At each corner of a spraying quadcopter one piece joins two frame beams, a leg and a folding arm, and carries 182 N of rotor thrust acting upward 626 mm out. From the crossing of the beams' centre lines, the box beams (28.75 x 35.1 mm inside) begin 28 mm out at right angles, with vertical M5 bolts at 43 and 74 mm, 7 mm outward; the arm points away from both, along the line that halves their angle, swinging up to 128° to the left, seen from above and looking outward, on a vertical 8 mm pin 37 mm along and 18 mm to the left of its axis, with a tongue 26.8 mm high over its bushes, and its 43.6 mm collar butts at 68 mm, drawn in by an M48 x 3 hand sleeve that starts at 54 mm. A 25.4 mm leg comes up to 21 mm below centre with an M4 cross bolt at 40 mm that lies along the arm's line, a clip on the outer face of the right-hand beam takes M4 screws at 34 and 64 mm, at centre height, cables must pass from both beams into the arm, and we need 8,000 a year.

Three directions of fit, a cable way and 8,000 a year point to a die casting in A380, machined only where things fit. One slide, pulled along the arm, forms the cable bore and the rough hinge slot.

The slot is milled to 27 mm, 0.2 mm more than the tongue, and leaves two ears 6.5 mm thick for the pin, whose hole is reamed to 8.03 mm. It also opens one side of the barrel, taking about 68° out of the M48 thread; the remaining 290° or so holds the sleeve.

Plugs reaching 80 mm from the corner enter the beams. They are cored as open-topped troughs with a 3 mm floor, which lead the cables to the barrel. The leg socket is milled to 25.6 mm and takes in 35 mm of tube. A tapered hole, 4.3 mm at its narrowest, drains the trough.

CAD program (CadQuery, mm):

```python
"""Corner fork."""

import math
import cadquery as cq

BEAM_START = 28  # from a corner to the beam's end
FRAME_BOLTS, FRAME_BOLT_OUT = (43, 74), 7  # along a beam from the corner; outward of its middle
SPIGOT_END, SPIGOT_W, SPIGOT_H = 80, 28.2, 34.8
FORK_H, BARREL_D, BARREL_BORE = 40, 41, 31
EAR_END, EAR_Y = 48, 31
PIN_X, PIN_Y, PIN_D = 37, 18, 8
SLOT_H, SLOT_START = 27, 22
SPLIT_X = 68  # butt faces of barrel and arm root
LOCK_D = 48
SLEEVE_X = 54
CLIP_AT = 49
CLIP_SCREWS = 30
SOCKET_D, SOCKET_BORE, SOCKET_END, LEG_BOLT_Z = 33.6, 25.6, -56, -40  # under a corner
SIDES, CENTRE = (1, -1), [(0, 0)]
SHUT_OFF = 5  # lean of the faces on which mould halves meet


def tan(degrees):
    return math.tan(math.radians(degrees))


def grid(size, x=0, y=0):
    return [(x + i * size[0] / 2, y + j * size[1] / 2) for i, j in ((1, -1), (1, 1), (-1, 1), (-1, -1))]


def oblong(width, length, radius, x=0, y=0):
    return [(*corner, radius) for corner in grid((width, length), x, y)]


def corners_of(points):
    """Each corner with the directions in and out of it, and its radius."""
    spots = [cq.Vector(p[0], p[1], 0) for p in points]
    for k, point in enumerate(points):
        yield spots[k], (spots[k] - spots[k - 1]).normalized(), (spots[(k + 1) % len(spots)] - spots[k]).normalized(), sum(point[2:])


def inset(points, distance):
    """An anticlockwise outline moved inward."""
    moved = []
    for spot, before, after, radius in corners_of(points):
        spot = spot + cq.Vector(0, 0, 1).cross(before + after) * (distance / (1 + before.dot(after)))
        moved.append((spot.x, spot.y, radius and max(radius - distance * math.copysign(1, before.cross(after).z), 0.3)))
    return moved


def outline(points, height):
    """A wire through corners (x, y) or (x, y, radius)."""
    ends = []
    for spot, before, after, radius in corners_of(points):
        reach = radius * math.tan(before.getAngle(after) / 2) if radius else 0
        ends.append((spot - before * reach, spot + after * reach, radius))
    line = cq.Workplane("XY", origin=(0, 0, height)).moveTo(ends[-1][1].x, ends[-1][1].y)
    for start, end, radius in ends:
        line = line.lineTo(start.x, start.y)
        if radius:
            line = line.tangentArcPoint((end.x, end.y), relative=False)
    return line.close().val()


def drafted(points, start, end, angle=1):
    """An outline extruded from one height to another, narrowing by the draft angle."""
    narrow = inset(points, abs(end - start) * tan(angle))
    return cq.Workplane(obj=cq.Solid.makeLoft([outline(points, start), outline(narrow, end)], True))


def turned(points):
    """A profile of (radius, height) revolved about the arm's axis."""
    return cq.Workplane("XY").polyline([(height, radius) for radius, height in points]).close().revolve(360, (0, 0, 0), (1, 0, 0))


def bosses(spots, diameter, start, end, angle=0):
    """Round bosses from one height to another, narrowing by the draft angle."""
    height, radius = abs(end - start), diameter / 2
    foot, way = cq.Vector(0, 0, 0), cq.Vector(0, 0, end - start)
    if angle:
        boss = cq.Solid.makeCone(radius, radius - height * tan(angle), height, foot, way)
    else:
        boss = cq.Solid.makeCylinder(radius, height, foot, way)
    return cq.Workplane("XY", origin=(0, 0, start)).pushPoints(spots).eachpoint(lambda spot: boss.moved(spot), True)


def facet(point, normal):
    """A block that fills what lies outside a plane."""
    return cq.Workplane(cq.Plane(origin=point, normal=normal)).rect(400, 400).extrude(200)


CLIP_HOLES = [CLIP_AT + side * CLIP_SCREWS / 2 for side in SIDES]
FRAME_HOLE = 5.3
CLEAR_M4 = 4.5


def beam_spot(side, along, out, *more):
    """A point of a corner, measured along and outward of one of its beams; side 1 is the folding side."""
    return ((out - along) / math.sqrt(2), side * (along + out) / math.sqrt(2), *more)


FORK_BOLTS = [beam_spot(side, s, FRAME_BOLT_OUT) for side in SIDES for s in FRAME_BOLTS]
SLOT_R, SLOT_FLOOR, LEG_SEAT, TROUGH_FLOOR = 7, 4, -FORK_H / 2 - 1, 3 - SPIGOT_H / 2
LOCK_CHAMFER = 1.8


def fork_core():
    """What the die's slide leaves hollow: the cable way and the rough slot"""
    mouth = BARREL_BORE / 2 + 3.5
    core = turned([(0, 1.5), (BARREL_BORE / 2 - 1.4, 1.5), (BARREL_BORE / 2, EAR_END + 1), (mouth - 0.5, SLEEVE_X), (mouth + 1, SPLIT_X + 60), (0, SPLIT_X + 60)])
    rough = SLOT_H / 2 - 0.75
    slot = (
        cq.Workplane("XZ", origin=(0, SLOT_FLOOR, 0))
        .polyline([(SLOT_START + 0.4, -rough), (SPLIT_X + 60, -rough - 1), (SPLIT_X + 60, rough + 1), (SLOT_START + 0.4, rough)])
        .close()
        .extrude(-EAR_Y)
        .edges("|Y").edges("<X")
        .fillet(SLOT_R)
    )
    return core.union(slot)


def fork_trough():
    """Leads the cables from both beams into the barrel"""
    near, far = FRAME_BOLTS
    half = [(27, -11.6, 2), (31.5, -10, 3), (SPIGOT_END + 5, -10), (SPIGOT_END + 5, 0.8), (far - 5.5, 0.8, 5), (far - 5.5, 8.5, 1), (near + 5.5, 8.5, 1),
            (near + 5.5, 0.8, 5), (near - 5.5, 0.8, 5), (near - 5.5, 8.5, 1), (26, 8.5, 3), (22, 11.5, 3), (6, 11.5, 2)]
    trough = drafted([beam_spot(-1, *p) for p in half] + [beam_spot(1, *p) for p in half[::-1]], TROUGH_FLOOR, FORK_H / 2 + 1, -1.3)
    for side in SIDES:
        trough = trough.cut(facet(beam_spot(side, SPIGOT_END + 0.2, 0, TROUGH_FLOOR), beam_spot(side, 1, 0, -tan(SHUT_OFF))))
    return trough


def fork_casting():
    half, shoulder = FORK_H / 2, BEAM_START - 0.3
    hub = [beam_spot(1, shoulder, -16), beam_spot(-1, shoulder, -16), beam_spot(-1, shoulder, 16), (18, -4.6), (18, 5), (EAR_END, 5), (EAR_END, EAR_Y, 9), beam_spot(1, shoulder, 16)]
    fork = drafted(hub, 0, half)
    for side in SIDES:  # spigots inside the beams
        spigot = [beam_spot(side, *corner) for corner in oblong(SPIGOT_END - 22, SPIGOT_W, 3, x=SPIGOT_END / 2 + 11)][::-side]
        fork = fork.union(drafted(spigot, 0, SPIGOT_H / 2))
        fork = fork.cut(facet(beam_spot(side, SPIGOT_END - 2.5, 0, SPIGOT_H / 2), beam_spot(side, tan(25), 0, 1)))  # lead-in
    fork = fork.cut(bosses(FORK_BOLTS, FRAME_HOLE - 0.3, SPIGOT_H / 2, 0, 1.5))
    fork = fork.mirror("XY", union=True)
    fork = fork.union(turned([(0, -2), (BARREL_D / 2 - 5, -2), (BARREL_D / 2, 7), (BARREL_D / 2, SLEEVE_X - 3.5), (LOCK_D / 2 + 0.5, SLEEVE_X + 0.5), (LOCK_D / 2 + 0.5, SPLIT_X + 2), (0, SPLIT_X + 2)]))
    for side in SIDES:
        fork = fork.cut(facet((SPLIT_X + 0.8, 0, 0), (1, 0, side * tan(1))))
    fork = (
        fork.union(bosses(CENTRE, SOCKET_D, 0, SOCKET_END, 1))  # leg socket
        .union(drafted(oblong(SOCKET_D + 0.7, 11, 1.5), 0, LEG_BOLT_Z - 6, 0.6))
        .cut(bosses(CENTRE, SOCKET_BORE - 0.5, SOCKET_END, LEG_SEAT - 0.4, 1))
        .cut(bosses(CENTRE, SOCKET_BORE + 2.4, SOCKET_END, SOCKET_END + 3, 30))  # lead-in
        .cut(bosses(CENTRE, 19, LEG_SEAT - 1, TROUGH_FLOOR - 2.5, 3))
        .cut(bosses(CENTRE, 5, LEG_SEAT, TROUGH_FLOOR + 1, 3))  # drain
        .cut(fork_trough())
    )
    for side in SIDES:  # cored where the ears join the barrel
        fork = fork.cut(drafted([(11 - 2 * side, 12.5, 1), (SLOT_START + 5, 10.5, 1.5), (SLOT_START + 5, 16, 1.5), (5 - 2 * side, 16, 0.6)], side * (half + 0.5), side * 14.5, 2))
    fork = fork.cut(drafted([(5, 18.5, 2), (SLOT_START - 3.5, 18.5, 2), (SLOT_START - 3.5, EAR_Y - 3.5, 2), (-4, EAR_Y - 3.5, 2)], -half, half - 4, 1.3))
    return fork.cut(fork_core())


CLIP_TAPS = [(beam_spot(-1, s, SPIGOT_W / 2, 0), beam_spot(-1, 0, -1, 0), 4, 9) for s in CLIP_HOLES]
FORK_HOLES = [((x, y, SPIGOT_H / 2), (0, 0, -1), FRAME_HOLE, SPIGOT_H + 3) for x, y in FORK_BOLTS] + [((-SOCKET_D / 2 - 0.5, 0, LEG_BOLT_Z), (1, 0, 0), CLEAR_M4, SOCKET_D + 4)]
PIN_BORE = PIN_D + 0.03
PIN_MOUTH = PIN_D + 1.2

slot = (
    cq.Workplane("XY")
    .box(SPLIT_X, EAR_Y, SLOT_H, centered=(False, False, True))
    .edges("|Y")
    .fillet(SLOT_R)
    .translate((SLOT_START, SLOT_FLOOR, 0))
)

fork = (
    fork_casting()
    .cut(turned([(LOCK_D / 2, SLEEVE_X - 2), (LOCK_D, SLEEVE_X - 2), (LOCK_D, SPLIT_X + 3), (0, SPLIT_X + 3), (0, SPLIT_X), (LOCK_D / 2 - LOCK_CHAMFER, SPLIT_X), (LOCK_D / 2, SPLIT_X - LOCK_CHAMFER)]))
    .cut(slot)
    .cut(bosses(CENTRE, SOCKET_BORE, SOCKET_END, LEG_SEAT))
    .cut(bosses([(PIN_X, PIN_Y)], PIN_BORE, -FORK_H, FORK_H))
    .cut(bosses([(PIN_X, PIN_Y)], PIN_MOUTH, -FORK_H / 2, 1 - FORK_H / 2, 45))
)
for start, way, diameter, depth in FORK_HOLES + CLIP_TAPS:
    fork = fork.cut(cq.Workplane(obj=cq.Solid.makeCylinder(diameter / 2, depth, cq.Vector(*start), cq.Vector(*way))))

result = fork
```
